Inside a vacuum capacitor's bellows, 8 l/min of water at 5 to 70 °C must run down around a sliding sleeve and return outside a dividing tube, which also holds the sleeve's lower guide; 300 a year. Heights count from the top of a 9 mm copper web with a 38 mm bore and twelve 3.5 mm return holes on a 44 mm circle: above, the tube seals in a 38 mm bore from 43 to 54.3 mm; below, the bellows leaves 48 mm across, down to a floor that moves with the sleeve, from −180 to −134 mm. The sleeve is 27.96 mm across above a shoulder and 23.95 mm below it; the shoulder works from −115 to −69 mm and, with the drive removed, must be caught 1 mm lower under about 55 N dry and 720 N at 3 bar, while the guide, 32 mm outside and 12 mm long, is fitted from above at −67 mm after all hot work. The guide fills the gap around the sleeve, so the water passes it inside the sleeve: in through 8 mm cross holes whose centres work from −49 to −3 mm, and out through others from −174 to −128 mm.

The tube divides two streams, holds a guide and catches the sleeve. 316L resists the water and stays stiff after brazing into the web; it is turned in one piece, with nickel where it is brazed.

- **Top:** 37.8 mm across, it passes up through the web until a 40 mm waist stops it. The waist is 6 mm long and keeps clear of the return holes, whose inner edges lie on 40.5 mm.
- **Seals:** two grooves with a 35 mm root squeeze 2 mm O-rings to 1.5 mm, or 25%.
- **Body:** 44 mm outside leaves 2 mm to the bellows. The 32.5 mm bore leaves 216 mm² around the sleeve and lets the guide pass.
- **Guide seat:** 32 mm across, above a 1 mm ledge. It is ground after brazing, because the heat can move it.
- **Foot:** 4 mm thick with a 25 mm hole, it lets the sleeve's stem through and catches the shoulder at −116 mm.

The model, in OpenSCAD:

```openscad
// Flow tube. Parts the falling water from the rising, and carries the sleeve's lower guide and the sealed body's own stop.

$fn = 180;

SLIP = 0.05;
BREAK = 0.5;
LEAD_IN = 1.5;
GLAND_W = 2.7;
GLAND_DEEP = 1.5;
TERMINAL_H = 19;
STROKE = 46;
PLUG_H = 10;
TUBE_SEAT = 38;
TUBE_D = 44;
TUBE_BORE = 32.5;
TUBE_R = 1.5;
TUBE_UP = 54;
TUBE_DOWN = 120;
TUBE_GLANDS = [45.5, 49.5];
TUBE_TOP_D = 37.8;
TUBE_WAIST = 40;
TUBE_WAIST_H = 6;
WEB_H = TERMINAL_H - PLUG_H;
// with the drive removed, the sleeve's shoulder drops by OVERRUN and rests on the tube's foot
REST_BORE = 25;
REST_H = 4;
REST_ROOM = 30;
OVERRUN = 1;
SHOULDER_LOW = REST_H + OVERRUN - TUBE_DOWN;
LOWER_BUSH_D = 32;
LOWER_BUSH_H = 12;
LOWER_BUSH_SEAT = SHOULDER_LOW + STROKE + 2;

stock = 0;

waist_z = -WEB_H - TUBE_WAIST_H;
eps = 0.01;

// Half section of the outside, filled to the axis.
module outside() {
    // lower body, with its rims rounded
    translate([0, -TUBE_DOWN])
        offset(r = TUBE_R) offset(delta = -TUBE_R)
            square([TUBE_D / 2, TUBE_DOWN + waist_z]);

    // waist, seat, lead-in and top
    polygon([
        [0, waist_z - TUBE_R],
        [TUBE_WAIST / 2, waist_z - TUBE_R],
        [TUBE_WAIST / 2, -WEB_H],
        [(TUBE_SEAT - SLIP) / 2, -WEB_H],
        [(TUBE_SEAT - SLIP) / 2, 0],
        [TUBE_TOP_D / 2, LEAD_IN],
        [TUBE_TOP_D / 2, TUBE_UP - BREAK],
        [TUBE_TOP_D / 2 - BREAK, TUBE_UP],
        [0, TUBE_UP]
    ]);
}

// Half section of the stepped bore, from the foot up.
module bore() {
    bush_top = LOWER_BUSH_SEAT + LOWER_BUSH_H;
    bush_r = LOWER_BUSH_D / 2 - stock;
    polygon([
        [-1, -TUBE_DOWN - eps],
        [REST_BORE / 2, -TUBE_DOWN - eps],
        [REST_BORE / 2, REST_H - TUBE_DOWN],
        [REST_ROOM / 2, REST_H - TUBE_DOWN],
        [REST_ROOM / 2, LOWER_BUSH_SEAT],
        [bush_r, LOWER_BUSH_SEAT],
        [bush_r, bush_top],
        [TUBE_BORE / 2, bush_top],
        [TUBE_BORE / 2, TUBE_UP - BREAK],
        [TUBE_BORE / 2 + BREAK + eps, TUBE_UP + eps],
        [-1, TUBE_UP + eps]
    ]);
}

rotate_extrude()
    difference() {
        outside();
        bore();
        for (z = TUBE_GLANDS)
            translate([TUBE_SEAT / 2 - GLAND_DEEP, z])
                square([GLAND_DEEP, GLAND_W]);
    }
```
